One crank a machine, 300 a year. It turns with the main shaft at 93 rpm and drives the needle's rod with a throw of 40 mm.

It is driven by a torque limiter. Measure from the limiter's flange face: the flange is 58 mm across, with six M4 threads, 8 mm deep, on a 50 mm circle. A collar 41.9 mm across stands 6 mm out of it, and turns inside the crank when the limiter slips. The crank's pin must point midway between two of the threads.

The rod's end has a swivelling ball, 9 mm wide with a 6 mm bore. Its middle plane lies 17.95 mm from the flange face. A washer on the shaft's end stands 10.5 mm from that face, and the rod crosses over it once a turn.

The limiter slips at 15 N m. An electric box stands 63 mm from the shaft's axis. The crank works under the table, where some damp gets in.

The limiter's flange and the rod lie in different planes, so this is a flat arm with a raised boss. The arm is 6.35 mm thick, and M4 × 12 screws through it reach 5.6 mm into the flange. Its 42 mm bore centres it on the collar and lets that turn when the limiter slips.

The boss stands 13.45 mm from the flange and brings the ball to its plane. There the rod clears the shaft's washer by at least 1 mm. The boss also gives an M6 screw 11 mm of thread. Its last 2 mm is only 11 mm across, so that the rod end can swivel without touching.

At mid-stroke 15 N m / 0.040 m puts 375 N in the rod. Acting 14.8 mm from the arm's middle, it twists the arm with 5.5 N m, about 15 MPa.

C45 steel gives the M6 thread a strong hold under a load that reverses at every tie. Boss, outline and holes are milled from one side and the back is faced. It is blackened.

The part in CadQuery (millimetres):

```python
"""Crank."""

from math import acos, cos, degrees, radians, sin
import cadquery as cq


def polar(radius, angle, about=(0, 0)):
    return about[0] + radius * cos(radians(angle)), about[1] + radius * sin(radians(angle))


T6 = 6.35
T19 = 19.05
LEAD_IN = 0.5
CLEAR = {3: 3.4, 4: 4.5, 5: 5.5, 6: 6.6, 8: 9}
SHIM_RING_T = 1
BALL_W = 9
REAR_BLOCK_Y = 106
CRANK_R = 40
ROD_Y = 168
REAR_BLOCK_OUT = REAR_BLOCK_Y + T19
LIMITER_Y = REAR_BLOCK_OUT + SHIM_RING_T
LIMITER_D = 58
LIMITER_SPIGOT = 42
LIMITER_FLANGE = (15, 24)
LIMITER_BOLTS = [polar(25, 30 + 60 * k) for k in range(6)]
CRANK_Y = LIMITER_Y + LIMITER_FLANGE[1]
ROD_SEAT_Y = ROD_Y - BALL_W / 2
BALL_PAD_T = 2


def belt_outline(ra, rb, distance):
    """The outline that a belt takes round two circles, the first at the origin, the second along X."""
    angle = degrees(acos((ra - rb) / distance))
    b = (distance, 0)
    return (
        cq.Workplane("XY")
        .moveTo(*polar(ra, angle))
        .threePointArc((-ra, 0), polar(ra, -angle))
        .lineTo(*polar(rb, -angle, b))
        .threePointArc((distance + rb, 0), polar(rb, angle, b))
        .close()
    )


def disc(d, z0, z1, place):
    return cq.Workplane("XY", origin=(*place, z0)).circle(d / 2).extrude(z1 - z0)


height = ROD_SEAT_Y - CRANK_Y
piece = (
    belt_outline(LIMITER_D / 2 + 1, 10, CRANK_R)
    .moveTo(0, 0)
    .circle(LIMITER_SPIGOT / 2)
    .extrude(T6)
    .edges(cq.selectors.RadiusNthSelector(1))
    .chamfer(LEAD_IN)
    .union(disc(14, T6, height - BALL_PAD_T, (CRANK_R, 0)))
    .union(disc(11, T6, height, (CRANK_R, 0)))
    .copyWorkplane(cq.Workplane("XY", origin=(0, 0, height)))
    .pushPoints(LIMITER_BOLTS)
    .hole(CLEAR[4])
    .pushPoints([(CRANK_R, 0)])
    .hole(6)
)

result = piece
```
